This is the long link between a robot's elbow and wrist; it turns about its own length. Distances run forward from the front face of the adapter that carries it.

- Adapter: disc just under 222 mm across and 22 mm thick, eight M8 threads on a 196 mm circle, a 5 mm pin at 98 mm radius. Twelve M8 screw heads stand 8 mm proud of its front, out to 76 mm radius. The fixed elbow's front is 34 mm behind the datum.
- At zero a key drops into an 8 mm notch in the elbow's front rim, on the right looking forward, and into one in line with it on this link.
- Wrist ring at 891 mm: 62 mm spigot, 5 mm long; twelve M6 screws on an 84 mm circle, a 5 mm pin at 42 mm radius. Twelve M5 screws, on a 122 mm circle and leaning out 10 degrees, are driven into its back past the tube.
- A 32 mm cable tube runs along the axis.
- An M6 point for a hose clip on top, around 270 mm.
- At the wrist end 550 N and 225 N m at rest, four times that in hard starts.
- Oily dust and spray.
- 200 a year.

Weight out here loads every joint behind it, so the link is a hollow casting in A356, heat treated to T6. It is sand cast lying down, round one core.

A bell 250 mm across takes the adapter, and its lip reaches 31 mm back, 3 mm short of the elbow. The eight M8 screws go in from the front, through pockets in the bell's shoulder.

From there a tube with 8 mm walls narrows from 134 to about 113 mm, swells again to about 121 and ends at 104 mm. At its root the load gives about 7 MPa at rest and under 30 in hard starts.

So long a core would sag on its two ends alone. A third print rests in a boss on top, 616 mm along, which an M30 plug closes later. A second boss carries the hose clip's thread.

At the tip the bore narrows to 54 mm over the last 26 mm. That leaves solid metal for M6 threads 17 mm deep, nearly three diameters, as aluminium needs.

CAD program (CadQuery, mm):

```python
"""Forearm. The origin lies on its axis, above J3, the elbow's joint. Forward is -x and up is +z; the adapter's front face, the brief's datum, is at x = -274."""

import math
import cadquery as cq

FORE = 1485  # J3 to the wrist centre, along the forearm
STOCK = 4  # left on a casting's machined faces
PITCHES = {3: 0.5, 4: 0.7, 5: 0.8, 6: 1, 8: 1.25, 10: 1.5, 12: 1.75, 16: 2, 14: 1.5, 20: 1.5, 25: 1.5, 30: 1.5}  # M14 and M20 to M30: fine, for plugs and glands
CLEAR = {3: 3.4, 4: 4.5, 5: 5.5, 6: 6.6, 8: 9, 10: 11, 12: 13.5, 16: 17.5, 20: 22}  # ISO 273, medium
NOTCH = 8
ADAPTER_D = 222
ADAPTER_FRONT = -274
ADAPTER_CIRCLE = 196
BELL_GRIP = 16
BELL_START, BELL_R, BELL_END, TUBE_ROOT_R, TUBE_TIP_R, TUBE_WALL = 243, 125, 385, 67, 52, 8
TUBE_SWELL = [(810, 56), (880, 61)]  # the tube's waist, and the shoulder that it blends into
TUBE_BOSS_X, TUBE_BOSS_UP, HOSE_BOSS_X, HOSE_BOSS_UP = 890, 70, 540, 73
RING_TO = 320
RING_SPIGOT = 62
RING_SPIGOT_H = 5
TIP_CIRCLE = 84
TIP_LONG = 26


def at_x(x, way=1):
    return cq.Plane(origin=(x, 0, 0), xDir=(0, 1, 0), normal=(way, 0, 0))


def at_z(z, x=0):
    return cq.Plane(origin=(x, 0, z), xDir=(1, 0, 0), normal=(0, 0, 1))


def polar(radius, angle):
    return radius * math.cos(math.radians(angle)), radius * math.sin(math.radians(angle))


def ring(circle, count, start=0):
    return [polar(circle / 2, start + 360 * k / count) for k in range(count)]


def turned(profile):
    """Revolves a half section of (radius, distance forward) or, with a rounded corner, (radius, distance, corner radius) about the forearm's axis."""
    points = [(-p[1], p[0]) for p in profile]
    sketch = cq.Sketch().polygon(points + points[:1])
    for r, x, corner in (p for p in profile if len(p) == 3):
        sketch = sketch.reset().vertices(cq.selectors.NearestToPointSelector((-x, r, 0))).fillet(corner)
    return cq.Workplane("XY").placeSketch(sketch.reset()).revolve(360, (0, 0, 0), (1, 0, 0))


def drilled(plane, points, d, depth):
    return cq.Workplane(plane).pushPoints(points).circle(d / 2).extrude(-depth)


def tapped(plane, points, d, depth):
    """A threaded hole, with the tap drill's hole under the thread."""
    pitch = PITCHES[d]
    return drilled(plane, points, d, depth).union(drilled(plane, points, d - pitch, depth + 3 * pitch))


TUBE_END = FORE - RING_TO
BELL_FACE, BELL_SEAT, TUBE_FACE = at_x(-BELL_START), at_x(ADAPTER_FRONT - BELL_GRIP, way=-1), at_x(-TUBE_END, way=-1)
BELL_HOLES, TIP_HOLES = ring(ADAPTER_CIRCLE, 8, 22.5), ring(TIP_CIRCLE, 12, 15)
BELL_DOWEL, RING_DOWEL = ([(d / 2, 0)] for d in (ADAPTER_CIRCLE, TIP_CIRCLE))
TUBE_BOSS, HOSE_BOSS = at_z(TUBE_BOSS_UP, -TUBE_BOSS_X), at_z(HOSE_BOSS_UP, -HOSE_BOSS_X)

# skin
tube = turned([(0, BELL_START - STOCK - 2), (BELL_R, BELL_START - STOCK - 2), (BELL_R - 2, BELL_START + 45, 40), (TUBE_ROOT_R, BELL_END, 180),
               *((r, x, 300) for x, r in TUBE_SWELL), (TUBE_TIP_R, TUBE_END + STOCK), (0, TUBE_END + STOCK)])
for x, up, r in ((-TUBE_BOSS_X, TUBE_BOSS_UP, 24), (-HOSE_BOSS_X, HOSE_BOSS_UP, 13)):
    boss = (
        cq.Workplane("XZ", origin=(x, 0, up))
        .polyline([(0, -30), (r + 10, -30), (r, STOCK - 1), (0, STOCK)])
        .close()
        .revolve(360, (0, 0, 0), (0, 1, 0))
    )
    root = cq.selectors.BoxSelector((x - r - 11, -r - 11, up - 25), (x + r + 11, r + 11, up - 4), boundingbox=True)
    tube = tube.union(boss).edges(root).fillet(r / 2)

# bell face and tip face
tube = tube.intersect(cq.Workplane(BELL_FACE).rect(3 * BELL_R, 3 * BELL_R).extrude(BELL_START - TUBE_END))

# room, with the adapter's pilot and the ring's pilot at its ends
pilot, spigot, tip = ADAPTER_D / 2, RING_SPIGOT / 2, RING_SPIGOT / 2 - STOCK
tube = tube.cut(
    turned([(0, BELL_START), (pilot + 1, BELL_START), (pilot, BELL_START + 1), (pilot, -ADAPTER_FRONT), (82, -ADAPTER_FRONT), (82, BELL_START + 92, 30),
            (TUBE_ROOT_R - TUBE_WALL, BELL_END - 3, 120), *((r - TUBE_WALL, x, 300) for x, r in TUBE_SWELL),
            (TUBE_TIP_R - TUBE_WALL, TUBE_END - 2 * TIP_LONG, 20), (tip, TUBE_END - TIP_LONG, 10), (tip, TUBE_END - RING_SPIGOT_H - 1),
            (spigot, TUBE_END - RING_SPIGOT_H - 1), (spigot, TUBE_END - 0.8), (spigot + 0.8, TUBE_END), (0, TUBE_END)])
)

# bell: zero notch, screws, dowel and screw pockets
tube = (
    tube.cut(cq.Workplane(BELL_FACE).center(BELL_R + (NOTCH - 1) / 2, 0).slot2D(2 * NOTCH + 1, NOTCH).extrude(-NOTCH))
    .cut(cq.Workplane(BELL_SEAT).pushPoints(ring(ADAPTER_CIRCLE + 16, 8, -67.5)).circle(34 / 2).extrude(60))
    .cut(drilled(at_x(ADAPTER_FRONT), BELL_HOLES, CLEAR[8], BELL_GRIP))
    .cut(drilled(at_x(ADAPTER_FRONT), BELL_DOWEL, 5, 8))
)

# tip: threads and dowel
tube = tube.cut(tapped(TUBE_FACE, TIP_HOLES, 6, 17)).cut(drilled(TUBE_FACE, RING_DOWEL, 5, 7))

# core plug and hose clip: faces and threads
tube = (
    tube.cut(cq.Workplane(TUBE_BOSS).circle(60 / 2).extrude(STOCK + 1))
    .cut(drilled(TUBE_BOSS, [(0, 0)], 30, 26))
    .cut(cq.Workplane(HOSE_BOSS).circle(44 / 2).extrude(STOCK + 1))
    .cut(tapped(HOSE_BOSS, [(0, 0)], 6, 10))
)

result = tube
```
